The last shaft in a robot's wrist takes its drive from a bevel gear and turns the input hub of the tool flange's reducer. Distances are along the shaft from the crossing point of the gears' axes.

- Bevel gear: 20 teeth of module 2.5, bore 15 mm, hub from 19 to 37, keyed and bonded. The teeth push at about 21.5 mm with up to 560 N across the shaft, and thrust the gear outward.
- Two ball bearings 6202 (15 x 35 x 11) at 54 to 65 and 91 to 102, with a 15 mm oil seal between. They are the shaft's only support.
- Reducer hub: bore 15 mm, from 103 to 174, keyed. It must be held endways; a floating coupling behind it forgives small misalignment.
- The tool flange closes the space at 190.
- Torque up to 12 N m both ways, about 3,300 rpm.

With both bearings between gear and hub, each end overhangs. The gear's end is the harder case: 560 N at 38 mm from the first bearing's middle bends the shaft with 21 N m, or 64 MPa on 15 mm. 42CrMo4 takes that in reversing bending.

From the gear's back at 37 to the bearing at 54 the shaft is 20 mm thick. This collar stiffens the overhang and passes the gear's thrust to the bearing. The run from 54 to 102 is ground to 15.01 mm for bearings and seal; the rest is 14.98, so gear and hub slide on.

Three circlip grooves do the holding: one ahead of the gear at 19, one behind the outer bearing at 102, and one at 174.2. The hub sits between the last two with 0.2 mm of play. Keyways of 16 and 22 mm serve gear and hub. The shaft ends at 177.2, inside the reducer's output.

The part in build123d (millimetres):

```python
"""Flange input shaft."""

import math
from functools import cache
from build123d import *

def radial(radius, angle, centre=(0, 0)):
    return centre[0] + radius * math.cos(math.radians(angle)), centre[1] + radius * math.sin(math.radians(angle))


def circle_of(count, radius, first=0):
    return [radial(radius, first + 360 * k / count) for k in range(count)]


FOREARM_LENGTH = 1000
FIT = 0.02  # off a shaft or spigot that slips in
TIGHT = 0.01  # on a seat that holds a bearing ring, k5
KEY_WIDTH = 5
KEY_SIZES = {"Key": (16, 5, 3), "Key long": (22, 5, 3), "Key low": (18, 3, 1.9)}  # DIN 6885-1 and -3: length, height, depth in the shaft
CIRCLIPS = {15: (14.3, 1), 30: (28.6, 1.5), 45: (42.5, 1.75)}  # DIN 471: groove and thickness
SIZE_50 = dict(flange=214, body=175, nose=184, output=128, race=166, case_r=99, bolt_r=50, screws=9, screw=10, dowel=20, cup=62, bore=45, pilot=20, length=76, overall=90)
OLDHAM_HUB = 16
ARM_REAR = -170
BULKHEAD = -102
MOTOR_PLATE_T = 20
ROLL_FACE, HUB_LENGTH = -420, 60
ROLL_OUTPUT = ROLL_FACE - HUB_LENGTH
APEX = -264
CARTRIDGE_NOSE = 102
SMALL = dict(spigot=58, start=54, flange=90, screws=[radial(37, angle) for angle in (60, 120, 240, 300)], teeth=20, face=10, front=19, back=37)  # a housing for two bearings, and its bevel gear
BIG = dict(spigot=82, start=67, flange=108, screws=circle_of(4, 47.5, 45), teeth=30, face=15, front=44, back=64)
PULLEY_FLANGE = 2
PULLEY_FACE = 23
PULLEY_WIDTH = PULLEY_FLANGE + PULLEY_FACE
PULLEY_END = CARTRIDGE_NOSE + PULLEY_WIDTH + 2
MOTOR_FACE = ARM_REAR - MOTOR_PLATE_T
ROLL_PULLEY_HUB = 9.5
BEND_FACE = 97
FLANGE_FACE = 190
HUB_CLIP = FLANGE_FACE - OLDHAM_HUB + 0.2  # the reducer's hub lies between this circlip and the one behind the outer bearing


def behind(x):
    """How far a place in the forearm lies behind the bevel gears at the wrist's rear; only other shafts use it."""
    return FOREARM_LENGTH + APEX - x


ROLL_STATIONS = dict(front=APEX - ROLL_OUTPUT + 4, wave=APEX - ROLL_OUTPUT + SIZE_50["overall"] + 4, bearing=behind(BULKHEAD) - 16, clip=behind(BULKHEAD) + ROLL_PULLEY_HUB + PULLEY_WIDTH)
SEAL_TRACK = (30, 35, 13)
THRUST_T = 1.5
END_PLAY = 0.1
BEND_STATIONS = dict(front=SMALL["back"] + THRUST_T + END_PLAY, bearing=BIG["back"] + 13, track=BIG["back"] + 13 + SEAL_TRACK[2], pulley=ROLL_STATIONS["clip"] - 4, rear=behind(ARM_REAR))
SMALL_KEY, BIG_KEY = ((size["front"] + size["back"]) / 2 for size in (SMALL, BIG))
PULLEY_KEY = (CARTRIDGE_NOSE + PULLEY_END) / 2
KEYS = {
    "roll tube": (45, (APEX - ROLL_OUTPUT + 56, "Key low"), (ROLL_STATIONS["clip"] - 16, "Key low")),
    "bend tube": (30, (BIG_KEY + 0.5, "Key low"), (BEND_STATIONS["rear"] - 14, "Key low")),
    "inner shaft": (15, (SMALL_KEY, "Key"), (behind(MOTOR_FACE) + 12, "Key long")),
    "small cross shaft": (15, (SMALL_KEY, "Key"), (PULLEY_KEY, "Key long")),
    "large cross shaft": (15, (BIG_KEY, "Key"), (PULLEY_KEY, "Key long")),
    "bend input shaft": (15, (BEND_FACE - 26, "Key long"), (PULLEY_KEY, "Key long")),
    "flange input shaft": (15, (SMALL_KEY, "Key"), (FLANGE_FACE - 46, "Key long")),
}  # diameter, places and sizes


def outline(points):
    """A face through the points; a third number rounds that corner, or chamfers it if it is negative."""
    points = [p for k, p in enumerate(points) if tuple(p[:2]) != tuple(points[k - 1][:2])]
    spots, turns = [Vector(*p[:2]) for p in points], []
    for k, (p, here) in enumerate(zip(points, spots)):
        size = p[2] if len(p) > 2 else 0
        back, on = (spots[k - 1] - here).normalized(), (spots[(k + 1) % len(spots)] - here).normalized()
        half = math.radians(back.get_angle(on)) / 2
        reach = size / math.tan(half) if size > 0 else -size
        middle = here + (back + on).normalized() * (size / math.sin(half) - size) if size > 0 else None
        turns.append((here + back * reach, middle, here + on * reach))
    edges = []
    for (start, middle, stop), following in zip(turns, turns[1:] + turns[:1]):
        if middle is not None:
            edges.append(Edge.make_three_point_arc(start, middle, stop))
        elif start != stop:
            edges.append(Edge.make_line(start, stop))
        edges.append(Edge.make_line(stop, following[0]))
    return Face(Wire(edges))


def turn(profile, plane=Plane.XY, mode=Mode.ADD):
    """Revolves a profile of (radius, height) about the plane's normal."""
    revolve(Plane(plane.origin, plane.x_dir, -plane.y_dir) * outline(profile), Axis(plane.origin, plane.z_dir), mode=mode)


def oval(first, last, radius, plane=Plane.XY):
    with BuildSketch(plane) as sketch:
        with Locations(((first + last) / 2, 0)):
            SlotCenterToCenter(last - first, 2 * radius)
    return sketch.sketch


def key_shape(radius, height, length, width=KEY_WIDTH):
    """The round-ended outline of a key that lies along z."""
    return oval((width - length) / 2, (length - width) / 2, width / 2, Plane((radius, 0, height), x_dir=(0, 0, 1), z_dir=(1, 0, 0)))


def recess(skin, bottom, low, high):
    return [(skin, low), (bottom / 2, low), (bottom / 2, high), (skin, high)]


def groove(diameter, face, way):
    """The profile of a circlip's groove beside the face that it holds."""
    bottom, thickness = CIRCLIPS[diameter]
    return recess(diameter / 2 - FIT / 2, bottom, *sorted((face, face + way * (thickness + 0.1))))


def keyed_shaft(name, profile):
    diameter, *seats = KEYS[name]
    with BuildPart() as shaft:
        turn(profile)
        for place, kind in seats:
            length, height, sunk = KEY_SIZES[kind]
            extrude(key_shape(diameter / 2 - sunk, place, length), height, mode=Mode.SUBTRACT)
    return shaft.part


SEAT_15, TIGHT_15 = 15 / 2 - FIT / 2, 15 / 2 + TIGHT / 2


def gear_end(size):
    """The end of a shaft that carries a bevel gear, keyed and bonded."""
    return [(0, size["front"] - 3), (SEAT_15, size["front"] - 3, -0.5), *groove(15, size["front"], -1), (SEAT_15, size["back"])]


def bearing_run(size):
    return [(10, size["back"]), (10, size["start"]), (TIGHT_15, size["start"]), (TIGHT_15, CARTRIDGE_NOSE)]


@cache
def make_flange_input_shaft():
    """It runs in its two ball bearings alone, and carries the reducer's hub."""
    tip = HUB_CLIP + 3
    return keyed_shaft("flange input shaft", [*gear_end(SMALL), *bearing_run(SMALL), *groove(15, CARTRIDGE_NOSE, 1)[1:], *groove(15, HUB_CLIP, 1), (SEAT_15, tip, -0.5), (0, tip)])


result = make_flange_input_shaft()
```
